Each corner of a robot's lift platform rests on a short link between a lever below and a lug above. Four per robot makes 1,200 a year.

The pins are 20 mm in diameter, parallel, and 96 mm apart. At both ends the link works in a fork 18 mm wide. The upper fork is closed 24 mm above its pin. Flanged bronze bushes are already chosen: 20 mm bore, 24 mm outside, 16 mm long over all, with a flange 28 mm across and 2 mm thick. They must stay fixed in the link and turn on the pins.

A link pushes with up to 7.1 kN; under an off-centre load, the opposite one may be pulled with 2 kN. It must tolerate levers welded slightly out of place. Indoors, dry, no greasing.

The load is small for steel, so the bushes and forks shape this part. A bar of 12 mm S355 is laser cut, and both bushes are pressed into reamed 24 mm holes.

- The bush is 16 mm long in an 18 mm fork. That leaves 1 mm on each side for levers that are not quite in place.
- Each eye is 36 mm in diameter: 6 mm of steel round the bush, a full seat for its 28 mm flange, and 6 mm of air below the closed end of the upper fork.
- The shank is 26 mm wide. 7.1 kN over 312 mm² makes 23 MPa.
- On the pin, the same load spreads over 20 x 16 mm, 22 MPa on the bronze.
- Radii of 20 mm join shank and eyes.

Both holes are reamed in one jig, since four links of unequal length would tilt the platform. Zinc plating keeps rust off.

The part in OpenSCAD (millimetres):

```openscad
// Lift link.

$fn = 96;

LINK_BORE = 24;
LINK_L = 96;
EYE_R = 18;
LINK_T = 12;

LINK_W = 26;
FILLET_R = 20;
LEAD_IN = 0.5;
eps = 0.01;

module outline() {
    offset(r = -FILLET_R) offset(delta = FILLET_R)
        union() {
            translate([0, -LINK_W / 2])
                square([LINK_L, LINK_W]);
            for (x = [0, LINK_L])
                translate([x, 0])
                    circle(EYE_R);
        }
}

// A bore right through, with its upper mouth chamfered.
module bore(diameter) {
    translate([0, 0, -eps])
        cylinder(d = diameter, h = LINK_T + 2 * eps);
    translate([0, 0, LINK_T - LEAD_IN])
        cylinder(r1 = diameter / 2, r2 = diameter / 2 + LEAD_IN + eps, h = LEAD_IN + eps);
}

difference() {
    linear_extrude(LINK_T)
        outline();
    for (x = [0, LINK_L])
        translate([x, 0, 0])
            bore(LINK_BORE);
}
```
